Under a vacuum pump's boiler plate hang its heaters, clamps and wiring. This part encloses them, and the pump stands on it in store.

Levels are from the plate's underside, angles from the terminal box.

- The plate's turned rim is Ø406 and 2 mm thick. The pump's body, of the same diameter, stands on it.
- The lowest fitting inside reaches 72 mm below.
- Two M20 lead bushes pass through at −5° and 16°, 40 mm below.
- One M16 cable gland passes through at 150°, 48 mm below.
- The terminal box will be notched to fit its outside, and fixed there.
- Load in store: 130 kg, standing on a flat floor.
- It runs at up to 150 °C, and is in view outside.
- Quantity: 200 a year.

A plain hoop does all of this. It is 80 mm high: 76 below the plate's underside, so the lowest fitting stays 4 mm off the floor, and 4 above, so it covers the rim and laps the body by 2 mm for the weld.

I choose 2 mm stainless steel 304. In store the load is only 1.3 kN over 2,560 mm² of edge, or 0.5 N/mm², so strength isn't the question; the wall is there to stay round, and to take welds and threaded fittings.

The strip is laser-cut and rolled, and its seam is closed over the plate's own turned rim. That is why the bore is Ø406.3: the rim serves as the gauge, and 0.3 mm lets the hoop slide on. The holes are drilled after rolling, so they stay round: 20.5 mm for the bushes and 16.4 mm for the gland.

The model, in CadQuery:

```python
"""Skirt. Its foot is at z = 0, 76 mm below the plate's underside, and the terminal box lies toward +X."""

import cadquery as cq

BORE = 400
WALL = 3
BODY_D = BORE + 2 * WALL  # a wall that bears vacuum and welds
PLAY = 0.3
WATER_ANGLE = 150
SKIRT_H, SKIRT_T = 80, 2
SKIRT_BORE = BODY_D + PLAY  # its seam is closed over the boiler plate's turned rim
SKIRT_D = SKIRT_BORE + 2 * SKIRT_T
GLAND_HOLE = 16.4
SKIRT_GLAND_Z = 28  # for the thermostat's cable
BUSH_HOLE = 20.5
BUSH_Z = 36
BUSH_ANGLES = (-5, 16)  # one for the heaters, one for the switches
SKIRT_HOLES = [*[(a, BUSH_Z, BUSH_HOLE) for a in BUSH_ANGLES], (WATER_ANGLE, SKIRT_GLAND_Z, GLAND_HOLE)]


def ring(bore, d, length):
    return cq.Workplane("XY").circle(d / 2).circle(bore / 2).extrude(length)


result = ring(SKIRT_BORE, SKIRT_D, SKIRT_H)
for angle, z, d in SKIRT_HOLES:
    hole = cq.Workplane("YZ", origin=(0, 0, z)).circle(d / 2).extrude(SKIRT_D)
    result = result.cut(hole.rotate((0, 0, 0), (0, 0, 1), angle))
```
